- Removable front half of a clamp that holds a 48 mm hose package on a laser head. With it off, the fibre's plug goes straight into its socket.
- Datum: the hose's axis, where the clamp is split.
- Rear half: 84 mm wide, 28 mm high, with two M5 threads at 35.5 mm on each side of the axis.
- Inside slides a jaw, 47.6 mm wide. Its outer face moves between 51 and 55 mm from the split.
- Three M5 screws, 18 mm apart, set the jaw from the front: the outer two push, the middle one draws it back.
- The clamps are stacked, so top and bottom must stay flat.
- The hose pulls with 300 N. At a friction of 0.3 on both sides the jaw must press with 500 N.
- Twenty a year; rides on a robot's wrist, in dust.

The cap has to surround the jaw, give it a wall to push from, and come off with two screws. I mill it from 28 mm high 6061, light enough for the wrist.

Its outline is a half circle of 42 mm radius with a nose 60 mm wide, reaching 80 mm from the split. The opening is 48 mm wide and 55 mm deep, just enough for the jaw at the end of its travel. The nose's sides are 6 mm thick. At 500 N they carry 250 / (6 × 28) = 1.5 N/mm², so handling decides them, not load.

The end wall is 25 mm thick. The outer screws have 10 mm of thread in it; the middle one passes freely, so that it can pull. The middle head is always sunk; the outer two stand out by up to 4 mm when the jaw is further out.

The two split screws grip 10 mm. Their heads sit in pockets milled from the sides, 36 mm long, where a key reaches them.

CAD program (build123d, mm):

```python
"""Clamp cap. The hose's axis, with the split, stands at x = 0, y = -125; the nose points to -Y, and the underside lies at z = 0."""

from build123d import *

HERE, FLIP = Location(), Rot(180, 0, 0)
WAYS = {"+X": (1, 0, 0), "-X": (-1, 0, 0), "+Y": (0, 1, 0), "-Y": (0, -1, 0), "+Z": (0, 0, 1), "-Z": (0, 0, -1)}
CLEAR = {3: 3.4, 4: 4.5, 5: 5.5, 6: 6.6, 8: 9, 10: 11, 12: 13.5, 16: 17.5, 20: 22}
COUNTERBORE = {4: 8, 5: 10, 6: 11, 8: 15, 10: 18}


def facing(way, x=0, y=0, z=0):
    """A place whose z points that way: out of the work, toward a screw's head."""
    return Plane((x, y, z), (0, 1, 0) if way[1] == "X" else (1, 0, 0), WAYS[way]).location


def raised(places, by):
    return [at * Pos(0, 0, by) for at in places]


def flipped(places, by=0):
    """The same axes, seen from the face that lies so far below."""
    return [at * Pos(0, 0, -by) * FLIP for at in places]


def turn(profile, places=(HERE,), mode=Mode.ADD):
    """Revolves a profile of (radius, z) at each place."""
    with BuildSketch(Plane.XZ) as half:
        Polygon(*[p for p, q in zip(profile, [*profile[1:], profile[0]]) if p != q], align=None)
    solid = revolve(half.sketch, Axis.Z, mode=Mode.PRIVATE)
    with Locations(*places):
        add(solid, mode=mode)


def drill(places, d, depth, above=0, lead=0):
    """Plain or flat-bottomed holes, with a lead-in chamfer if they take a fit."""
    turn([(0, -depth), (d / 2, -depth), (d / 2, -lead), (d / 2 + lead, 0), (d / 2 + lead, above), (0, above)], places, Mode.SUBTRACT)


def pocket(places, width, height, corner, depth):
    with BuildSketch() as outline:
        RectangleRounded(width, height, corner)
    tool = extrude(outline.sketch, -depth, mode=Mode.PRIVATE)
    with Locations(*places):
        add(tool, mode=Mode.SUBTRACT)


SIDES = (1, -1)


def across(side):
    return "+X" if side > 0 else "-X"


FIBRE_F = 125
FIBRE = Pos(0, -FIBRE_F, 0)
CLAMP_HIGH = 28
CLAMP_HALF = 42
CLAMP_F = (80, 205)
HOSE_D = 48
CLAMP_EDGE = 1.5
NOSE_HALF, NOSE_CORNER, NOSE_BLEND = 30, 6, 10
SPLIT_SCREWS = [facing("-Y", s * 35.5, -FIBRE_F, CLAMP_HIGH / 2) for s in SIDES]
SPLIT_GRIP = 10
HEAD_ROOM = (36, 14, 2.5, 11.5)  # for the heads of the cap's screws: length, height, corner, depth
HEAD_ROOMS = [facing(across(s), s * CLAMP_HALF, -FIBRE_F - SPLIT_GRIP - HEAD_ROOM[0] / 2, CLAMP_HIGH / 2) for s in SIDES]
JAW_F = 180
JAW_CORNER = 4.5
JAW_SCREWS = [facing("-Y", k * 18, -JAW_F, CLAMP_HIGH / 2) for k in (-1, 0, 1)]
PUSH_SCREWS, DRAW_SCREW = JAW_SCREWS[::2], JAW_SCREWS[1:2]
JAW_WALL = 20
PUSH_THREAD, PUSH_ROOM = 10, 2  # the outer screws' thread in the cap, and the room left under their heads
JAW_ROOM = (HOSE_D, 2 * (JAW_F - FIBRE_F), JAW_CORNER)

with BuildPart() as part:
    with BuildSketch() as outline:
        with Locations(FIBRE):
            Circle(CLAMP_HALF)
            RectangleRounded(2 * NOSE_HALF, 2 * (CLAMP_F[1] - FIBRE_F), NOSE_CORNER)
            Rectangle(2 * CLAMP_HALF, CLAMP_F[1], align=(Align.CENTER, Align.MIN), mode=Mode.SUBTRACT)
        fillet(outline.vertices().group_by(Axis.Y)[-2], NOSE_BLEND)
    extrude(amount=CLAMP_HIGH)
    chamfer(part.edges().filter_by(Plane.XY), CLAMP_EDGE)
    pocket([FIBRE * Pos(0, 0, CLAMP_HIGH)], *JAW_ROOM, CLAMP_HIGH)
    pocket(HEAD_ROOMS, *HEAD_ROOM)
    drill(flipped(SPLIT_SCREWS), CLEAR[5], SPLIT_GRIP)
    drill(raised(PUSH_SCREWS, PUSH_THREAD), 5, PUSH_THREAD + 1)
    drill(raised(PUSH_SCREWS, JAW_WALL), CLEAR[5], JAW_WALL - PUSH_THREAD)
    drill(raised(PUSH_SCREWS, JAW_WALL), COUNTERBORE[5], PUSH_ROOM)
    drill(raised(DRAW_SCREW, JAW_WALL), CLEAR[5], JAW_WALL)
    drill(raised(JAW_SCREWS, CLAMP_F[1] - JAW_F), COUNTERBORE[5], CLAMP_F[1] - JAW_F - JAW_WALL)

result = part.part
```
